- Two jobs on a climbing robot's spine: press the drive nut into its seat, and carry the switch that senses the end of the screw.
- All positions are from the nut's middle, on its outer flat.
- The nut is 12.7 mm long and 10 mm across flats. It stands 0.28 mm above the seat around it.
- Four M3 bolts at ±6.5 mm across and ±10.5 mm along the screw, each pulling about 400 N.
- The switch has two M2 holes, 13.1 mm to the right of the screw, at 20.75 and 30.25 mm above the datum. It stands on the side toward the screw, on 2 mm spacers.
- Crossbars lie in the same layer, from 15 mm below the datum and from 40 mm above it.
- Outward, a plate leaves 8 mm for this part and its bolt heads.
- 50 are needed a year.

Both jobs lie in one plane, so one flat piece does them and the switch keeps its place relative to the nut. It is laser cut from 3.18 mm aluminium 5052. The holes are drilled afterwards, as they are small and close to the edge.

The lower part is a bar of 19.05 x 29 mm over the nut. Because the nut stands proud, the whole pull of the bolts lands on it. With 400 N a bolt, each end bends over the 4.15 mm from the bolts to the nut's end: 800 × 4.15 / 32 = 104 MPa, below yield.

From the bar's upper right corner an arm 9 mm wide runs out and up to the switch. It leaves 3.3 mm of metal beside each M2 hole. The arm ends 34.5 mm above the nut's middle, 5.5 mm short of the upper crossbar. The lower edge clears the other crossbar by 0.5 mm.

With the bolt heads the stack is 5.6 mm high, inside the 8 mm allowed.

The model, in build123d:

```python
"""Nut keeper. The origin lies on the nut's outer flat, 12.5 mm above the nut's middle; x runs to the right, y up along the screw, z outward."""

from build123d import *

BAR_W = 19.05
BAR_T = 3.18
M2_CLEAR = 2.4
M3_CLEAR = 3.4
BOLT_X = 6.5  # each side of the screw
NUT_Z = -12.5
NUT_BOLT_Z = 10.5
SEAT_L = 29
KEEPER_ARM_X, KEEPER_ARM_TOP = (8.6, 17.6), 22
SWITCH_PITCH = 9.5
LONG_STOP_X = 13.1
LONG_STOP_Z = 13
NUT_HOLES = [(side * BOLT_X, NUT_Z + way * NUT_BOLT_Z) for side in (1, -1) for way in (1, -1)]
LONG_STOP_HOLES = [(LONG_STOP_X, LONG_STOP_Z + way * SWITCH_PITCH / 2) for way in (1, -1)]
KEEPER_OUTLINE = [(-BAR_W / 2, NUT_Z - SEAT_L / 2), (BAR_W / 2, NUT_Z - SEAT_L / 2), (BAR_W / 2, NUT_Z + NUT_BOLT_Z), (KEEPER_ARM_X[1], NUT_Z + SEAT_L / 2 + 3),
                  (KEEPER_ARM_X[1], KEEPER_ARM_TOP), (KEEPER_ARM_X[0], KEEPER_ARM_TOP), (KEEPER_ARM_X[0], NUT_Z + SEAT_L / 2 + 8), (0, NUT_Z + SEAT_L / 2), (-BAR_W / 2, NUT_Z + SEAT_L / 2)]

with BuildPart() as keeper:
    with BuildSketch():
        Polygon(*KEEPER_OUTLINE, align=None)
    extrude(amount=BAR_T)
    with Locations(*NUT_HOLES):
        Hole(M3_CLEAR / 2)
    with Locations(*LONG_STOP_HOLES):
        Hole(M2_CLEAR / 2)

result = keeper.part
```
